- See-through lid over the wash bay of a benchtop plate washer. It keeps splashes in and fingers out, and is opened by hand for every plate.
- Datum: x from the middle, y rearward, z from the bench.
- It continues the housing's outside: half width 160 at y 0 on the bench, 4° taper a side, 1.5° draft, front y -136, front corners R56, top z 140 with R16 edges.
- Shut, it rests on the deck at z 47. A bead 2 mm high stands there, 3.8 mm inside the outer face. Between x ±96.5 a band of the deck is sunk to z 45: there the front edge hangs 2 mm clear, and the bead still ends at z 49.
- Behind the lid, the bay's wall leans back 7°, from a corner at y -22.5 on the deck, rounded R14, to y -13 at a ledge at z 124. The sunken band runs on up this wall, 2 mm deep.
- Hinge axis: y -7.5, z 133.5. Two fixed 3 mm pins reach inboard from x ±87 to ±80.
- Open, at about 115°, it leans on the housing's edge at y 2, z 138.5. Its rear edge then bears on the blocks that hold the pins, x ±87 to ±96, which spares the pins.
- A bar magnet, 20 x 5 x 3, is stuck inside the front wall at x -88, z 52.5.
- Wiped with dilute bleach.
- 1,500 a year.

The lid must be clear and survive being dropped shut, so it is moulded in polycarbonate in a polished tool. The wall is 3 mm, which leaves 0.75 mm to the bead on the deck: enough to close freely and still be located.

Each hinge has two cheeks, 2.2 mm thick, on the 7 mm of free pin. A round hole would have to be drilled or cored along the hinge axis. Instead, one cheek has a slot open to the rear, formed by a slide, and the other a slot open downward, formed by the core. Together they close round the pin. They are 3.4 mm wide at the pin, 0.4 mm more than the pin.

The rear edge is cut back to y -0.8 and chamfered so that it swings clear of the housing. A lip on the front edge, 60 mm wide and 6 mm deep, gives the finger a hold without a separate handle.

The part in CadQuery (millimetres):

```python
"""Cover."""

from math import cos, radians, tan
import cadquery as cq

FAR = 400
DOWN = (0, 0, -1)
RIGHT = (1, 0, 0)
AFT = (0, 1, 0)
SIDES = (-1, 1)
TOP = 140
HALF_WIDTH, TAPER, DRAFT = 160, 4, 1.5
FRONT = -136
REAR = 199
CORNER_R = 56
EDGE_R = 16
LEDGE_Y, LEDGE_Z, WALL_LEAN = -11, 124, 7
DECK, COVE_R = 45, 16
BAND_STEP = 2
COVER_T, COVER_GAP, COVER_REAR, COVER_CHAMFER = 3, 0.6, -0.8, 0.8
PIVOT_Y = -7.5
PIVOT_Z = 133.5
HINGE_X = 91.5
HINGE_W = 9
LUG_T, LUG_PLAY = 2.2, 0.4
LIP_W, LIP_OUT = 60, 6  # finger lip on the cover's front edge
PIN_HOLE = 3.4


def slope(angle):
    return tan(radians(angle))


def plan(inset, rear=REAR + 40):
    """The body's outline at the bench, set in by inset."""
    half = HALF_WIDTH - inset / cos(radians(TAPER))
    corners = ((-1, FRONT + inset), (1, FRONT + inset), (1, rear), (-1, rear))
    points = [(side * (half + y * slope(TAPER)), y) for side, y in corners]
    return cq.Sketch().polygon(points + points[:1]).vertices("<Y").fillet(CORNER_R - inset)


def skin(inset=0):
    """The body that housing and cover are cut from; it runs on past the rear."""
    return (
        cq.Workplane("XY")
        .placeSketch(plan(inset))
        .extrude(TOP - inset, taper=DRAFT)
        .edges(">Z")
        .edges("not >Y")
        .fillet(EDGE_R - inset)
    )


def wall_y(z, depth=0):
    """Where the bay wall's band lies at height z, or a plane that deep under it."""
    return LEDGE_Y + depth / cos(radians(WALL_LEAN)) - (LEDGE_Z - z) * slope(WALL_LEAN)


def cover_side():
    """What the cover keeps of the skin, seen from the side; its rear edge swings clear of the ledge."""
    deck, ledge, depth = DECK + BAND_STEP, LEDGE_Z + COVER_GAP, -BAND_STEP - COVER_GAP
    return (
        cq.Workplane("YZ")
        .polyline([
            (-FAR, deck), (wall_y(deck, depth), deck), (wall_y(ledge, depth), ledge), (PIVOT_Y, ledge + 0.3),
            (COVER_REAR - 0.5, PIVOT_Z - 5), (COVER_REAR, TOP - COVER_T), (COVER_REAR, TOP - COVER_CHAMFER),
            (COVER_REAR - COVER_CHAMFER - 1, TOP + 1), (-FAR, TOP + 1),
        ])
        .close()
        .extrude(FAR, both=True)
        .edges("|X and <Z")
        .edges(">Y")
        .fillet(COVE_R - BAND_STEP)
    )


LUG_X = [HINGE_X - HINGE_W / 2 - LUG_PLAY - LUG_T * (0.5 + 2 * k) for k in range(2)]


def pin_slot(x, way):
    """A slot from the hinge pin's axis, which opens that way."""
    r = PIN_HOLE / 2
    return (
        cq.Workplane(cq.Plane(origin=(x, PIVOT_Y, PIVOT_Z), xDir=way, normal=RIGHT))
        .moveTo(8, -r - 0.15)
        .lineTo(0, -r)
        .threePointArc((-r, 0), (0, r))
        .lineTo(8, r + 0.15)
        .close()
        .extrude(0.75 * LUG_T, both=True)
    )


lip_y = FRONT + DECK * slope(DRAFT) - LIP_OUT
lip = (
    cq.Workplane("XY", origin=(0, lip_y + 1.5 * LIP_OUT, DECK + BAND_STEP))
    .placeSketch(cq.Sketch().rect(LIP_W, 3 * LIP_OUT).vertices().fillet(LIP_OUT))
    .extrude(COVER_T, taper=10)
)
cover = skin().union(lip).cut(skin(COVER_T)).intersect(cover_side())

low, high = PIVOT_Z - 4, TOP - 1
for x in (side * x for side in SIDES for x in LUG_X):  # each hinge has a pair of cheeks
    cheek = (
        cq.Workplane("XY", origin=(x, PIVOT_Y - 3, high))
        .rect(LUG_T, 24)
        .extrude(low - high - 1, taper=0.6)
    )
    shape = (
        cq.Workplane("YZ", origin=(x, 0, 0))
        .polyline([(PIVOT_Y - 13, high), (PIVOT_Y - 3, low), (PIVOT_Y + 4, low), (PIVOT_Y + 5, high)])
        .close()
        .extrude(LUG_T, both=True)
        .edges("|X and <Z")
        .fillet(3.5)
    )
    cover = cover.union(shape.intersect(cheek))

for side in SIDES:  # one cheek is slotted rearward, the other downward: together they close round the pin
    for x, way in zip(LUG_X, (AFT, DOWN)):
        cover = cover.cut(pin_slot(side * x, way))

result = cover
```
